- Magnetic body of the rotor in a four-pole, 50 Hz induction motor: 2.58 Nm at 1,370 rpm.
- Stator round it: 65 mm bore, 70 mm long, 24 slots. The air gap is 0.3 mm.
- Shaft: 23.05 mm seat, 70 mm long, ending at a 26 mm collar. The core is pressed on.
- A conductor cage of 18 bars is die cast through the core, which stands in the die and must keep the melt off its outside. The casting alloy conducts poorly, so each bar needs at least 50 mm² of section.
- Torque should not pulse as rotor bars pass stator slots.
- Dry, enclosed, warm from the winding.
- Make 6,000 a year.

The field in the rotor alternates, and solid steel would carry eddy currents. The core is therefore 140 sheets of 0.5 mm M400-50A, stamped and interlocked. The volume pays for the stamping tool.

Each slot is a wedge 13.6 mm deep, widening from 1.6 to 6 mm, which gives (1.6 + 6) / 2 x 13.6 = 52 mm² for its bar. The wedge shape keeps the steel teeth between slots almost parallel, 4.7 to 5.1 mm wide, so no part of a tooth chokes the flux early. Between slots and bore 6.5 mm of steel remains.

The slots are closed, so the melt stays inside. The bridge over each is only 0.46 to 0.6 mm thick, because flux that leaks through it makes no torque.

The sheets are turned by 15 degrees over the length, one stator slot, so a bar never passes a slot mouth all at once. Bore and outside are ground in one holding, to 23 and 64.4 mm, to keep the gap even.

The model, in CadQuery:

```python
"""Rotor core."""

import cadquery as cq

STATOR_BORE = 65
STACK = 70
AIR_GAP = 0.3
BARS = 18
SKEW = 15
ROTOR_D = STATOR_BORE - 2 * AIR_GAP
BAR = [(18, -0.8), (31.6, -3), (31.6, 3), (18, 0.8)]  # the thin bridge over each bar lets little flux past it
ROTOR_BORE = 23

core = cq.Workplane("XY").circle(ROTOR_D / 2).circle(ROTOR_BORE / 2).extrude(STACK)

rotor_bar = cq.Workplane("XY").polyline(BAR).close().twistExtrude(STACK, SKEW)
for i in range(BARS):
    core = core.cut(rotor_bar.rotate((0, 0, 0), (0, 0, 1), i * 360 / BARS))

result = core
```
